Each of a slide's four track rollers hangs under the carriage on a 5 mm axle, and this part keeps the two apart. The distance from the roller's inner ring to the carriage is 3.5 mm, and all four must match, or the carriage rocks.

The inner ring is 8.5 mm across. The outer ring turns close round it, its face only 0.5 mm lower. On the other side is the floor of a 14 mm recess in aluminium. At two rollers the floor has just the M5 thread. At the other two it has a 9 mm bore, filled by a bush that ends 0.5 mm short of the floor, and there the axle stands 0.6 mm off the bore's centre.

The axle is tightened to 3.5 N m, which clamps with about 3,500 N. Annual need: 3,200.

The hard case is the 9 mm bore: the clamping force comes in near the axle and has to reach the aluminium outside the bore. At 12 mm across, with the axle 0.6 mm off centre, the spacer still overlaps the edge by 6 − 0.6 − 4.5 = 0.9 mm on its narrow side. A 10 mm spacer would miss it there. The pressure on the aluminium is 3,500 / 49.5 = 71 MPa.

Toward the roller, a nose 8 mm across and 0.5 mm high touches the inner ring only. The body stays 1 mm away from the turning ring.

Because it bridges the bore like a thick washer, the spacer is made of 42CrMo4. It is turned from bar and then ground to 3.5 mm, so that the four agree. The bore is 5.1 mm, with a countersink at the nose where the axle enters.

CAD program (FreeCAD, mm):

```python
"""Roller spacer. Its nose, on z = 0, bears on the roller's inner ring only."""

import FreeCAD as App
import Part
from FreeCAD import Vector

LEAD_IN = 0.3
SPACER_D, SPACER_T, SPACER_NOSE_D, SPACER_NOSE, SPACER_BORE = 12, 3.5, 8, 0.5, 5.1  # thick enough to bridge the eccentric's bore

nose = Part.makeCylinder(SPACER_NOSE_D / 2, SPACER_NOSE)
body = Part.makeCylinder(SPACER_D / 2, SPACER_T - SPACER_NOSE, Vector(0, 0, SPACER_NOSE))
spacer = nose.fuse(body).removeSplitter()

bore = Part.makeCylinder(SPACER_BORE / 2, SPACER_T)
lead_in = Part.makeCone(SPACER_BORE / 2 + LEAD_IN, SPACER_BORE / 2, LEAD_IN)
spacer = spacer.cut(bore).cut(lead_in)

result = spacer
Part.show(result)
```
